A finger on the roof of a small toy aircraft has to work a switch on the circuit board below, and a blue lamp on that board should show through. Datum: x along the craft toward the tail, y from its middle, z up from the floor, in mm.
- The roof's outer face passes through z 31.3 at x 18, 28.5 at x 26 and 24.2 at x 36. It is 0.95 thick.
- Opening in the roof: 5.0 round at x 22.5, with a slot 3.6 wide running back to x 26.7.
- Two plastic pegs, 1.2 across, hang from the roof at x 31.9, y ±3.4, down to z 22.6.
- Switch stem: x 22.7, top at z 22.8, 3 N, 0.2 travel. Tolerances can bring it nearly 0.3 closer; it must never be held down.
- The tail wall's inside is at x 33.7.
- It should feel like a switch, not a spring, and carry a power sign.
- 200,000 a year.

The button needs a return spring, a guide and a light window. One polypropylene moulding gives all three, tinted but not opaque, so the lamp glows through it.

A 4.2 mm round cap with a 2.8 mm neck fills the opening with 0.4 mm of gap at its sides and stands 0.5 mm proud. Behind it a leaf 0.75 mm thick runs under the roof to a root with two holes. The pegs go through these and are melted over.

A 1.6 mm plunger ends at z 23.1, 0.3 mm above the stem, so tolerances can't hold the switch down. Full travel is then 0.5 mm. The leaf slopes with the roof at about 22°, so its 0.75 mm, measured upright, is only 0.69 mm square to its faces. It bends over 4 mm, with the finger 7.8 mm from the root, both measured along x. At 1,300 MPa that takes about 0.3 N and strains the leaf by about 0.9 %. The switch's 3 N dominates what the finger feels.

The power sign is sunk 0.15 mm into the cap.

The part in build123d (millimetres):

```python
"""Power button. Keyhole cap on a leaf; its plunger stands over the switch. The PP is only tinted, and glows with the light under it."""

from math import cos, radians, sin, tan
from build123d import *

ROOF = 0.95
DRAFT = 0.6
RIM_Z = 25.5
CROWN = [(-33, 22.9), (-23, 26.8), (-12, 30.3), (-2, 32.4), (6, 33), (12, 32.6), (18, 31.3), (26, 28.5), (36, 24.2)]  # x, z
BUTTON_X = 22.7
BUTTON_D = 4.2
NECK_W = 2.8
NECK_END_X = 26.5
BUTTON_PROUD = 0.5
SYMBOL_R, SYMBOL_W, SYMBOL_DEPTH = 1.2, 0.3, 0.15
LEAF_T, LEAF_ROOT_X, ANCHOR_X, ANCHOR_Y, ANCHOR_Z, PLUNGER_D = 0.75, 30.5, 31.9, 3.4, 23.7, 1.6
PLUNGER_PLAY = 0.3
PEG_D = 1.2
BOARD_Z = 20.3
BOARD_T = 0.6
SWITCH_H = 1.9
BOARD_TOP_Z = BOARD_Z + BOARD_T


def polar(r, angle):
    return r * cos(radians(angle)), r * sin(radians(angle))


def turned(outline, start=0, end=360):
    """An outline of (r, z), revolved about z."""
    with BuildPart() as part:
        with BuildSketch(Plane((0, 0, 0), (*polar(1, start), 0), (*polar(1, start - 90), 0))):
            Polygon(*outline, align=None)
        revolve(axis=Axis.Z, revolution_arc=end - start)
    return part.part


def prism(outline, z0, z1, draft=DRAFT):
    """An outline of (x, y) at z0, drawn to z1 and narrowing by the draft."""
    with BuildPart() as part:
        with BuildSketch(Plane.XY.offset(z0) if z1 > z0 else Plane((0, 0, z0), (1, 0, 0), (0, 0, -1))):
            Polygon(*[(x, y if z1 > z0 else -y) for x, y in outline], align=None)
        extrude(amount=abs(z1 - z0), taper=draft)
    return part.part


def block(x0, x1, y0, y1, z0, z1, draft=DRAFT):
    return prism([(x0, y0), (x1, y0), (x1, y1), (x0, y1)], z0, z1, draft)


def peg(d, z0, z1, draft=DRAFT):
    """A round post or core pin, d across at z0."""
    return turned([(0, z0), (d / 2, z0), (d / 2 - abs(z1 - z0) * tan(radians(draft)), z1), (0, z1)])


def whole(half):
    return half + [(x, -y) for x, y in reversed(half)]


def under_crown(lift, y0=-10, y1=10):
    """All that lies under the roof's outer face, raised by lift."""
    with BuildPart() as part:
        with BuildSketch(Plane.XZ.offset(-y1)):
            with BuildLine():
                arch = Spline(*[(x, z + lift) for x, z in CROWN])
                Polyline(arch @ 1, (CROWN[-1][0], 15), (CROWN[0][0], 15), arch @ 0)
            make_face()
        extrude(amount=y1 - y0)
    return part.part


def crown_z(x):
    arch = Edge.make_spline([Vector(px, 0, pz) for px, pz in CROWN])
    return arch.intersect(Plane.YZ.offset(x))[0].Z


def keyhole(gap, z0, z1):
    """The cap's outline, or with a gap its opening, which is widest in front, where the cap swings to."""
    with BuildPart() as part:
        with BuildSketch(Plane.XY.offset(z0)):
            with Locations((BUTTON_X - gap / 2, 0)):
                Circle(BUTTON_D / 2 + gap)
                Rectangle(NECK_END_X - BUTTON_X + gap, NECK_W + 2 * gap, align=(Align.MIN, Align.CENTER))
        extrude(amount=z1 - z0)
    return part.part


with BuildPart() as cap:
    add(keyhole(0, RIM_Z, 33))
    add(under_crown(BUTTON_PROUD), mode=Mode.INTERSECT)
with BuildPart() as symbol:
    with BuildSketch(Plane.XY.offset(RIM_Z)):
        with Locations((BUTTON_X, 0)):
            Circle(SYMBOL_R + SYMBOL_W / 2)
            Circle(SYMBOL_R - SYMBOL_W / 2, mode=Mode.SUBTRACT)
            Rectangle(2 * SYMBOL_R, SYMBOL_R, align=(Align.MAX, Align.CENTER), mode=Mode.SUBTRACT)
            Rectangle(SYMBOL_R + SYMBOL_W, SYMBOL_W, align=(Align.MAX, Align.CENTER))
    extrude(amount=8)
    add(under_crown(BUTTON_PROUD - SYMBOL_DEPTH), mode=Mode.SUBTRACT)
with BuildPart() as root:
    with BuildSketch(Plane.XY.offset(ANCHOR_Z)):
        with Locations((ANCHOR_X, 0)):
            RectangleRounded(2 * (ANCHOR_X - LEAF_ROOT_X), 2 * (ANCHOR_Y + ANCHOR_X - LEAF_ROOT_X), 0.8)
        with Locations(*whole([(ANCHOR_X, ANCHOR_Y)])):
            Circle(PEG_D / 2 + 0.06, mode=Mode.SUBTRACT)
    extrude(amount=4)
    add(under_crown(-ROOF), mode=Mode.INTERSECT)
with BuildPart() as part:
    add(block(NECK_END_X - 1, LEAF_ROOT_X + 0.3, -NECK_W / 2, NECK_W / 2, ANCHOR_Z, 33, 0))
    add(under_crown(-ROOF), mode=Mode.INTERSECT)
    add(cap.part)
    add(under_crown(-ROOF - LEAF_T), mode=Mode.SUBTRACT)
    add(root.part)
    add(symbol.part, mode=Mode.SUBTRACT)
    with Locations((BUTTON_X, 0)):
        add(peg(PLUNGER_D, crown_z(BUTTON_X) - ROOF, BOARD_TOP_Z + SWITCH_H + PLUNGER_PLAY, 1))

result = part.part
```
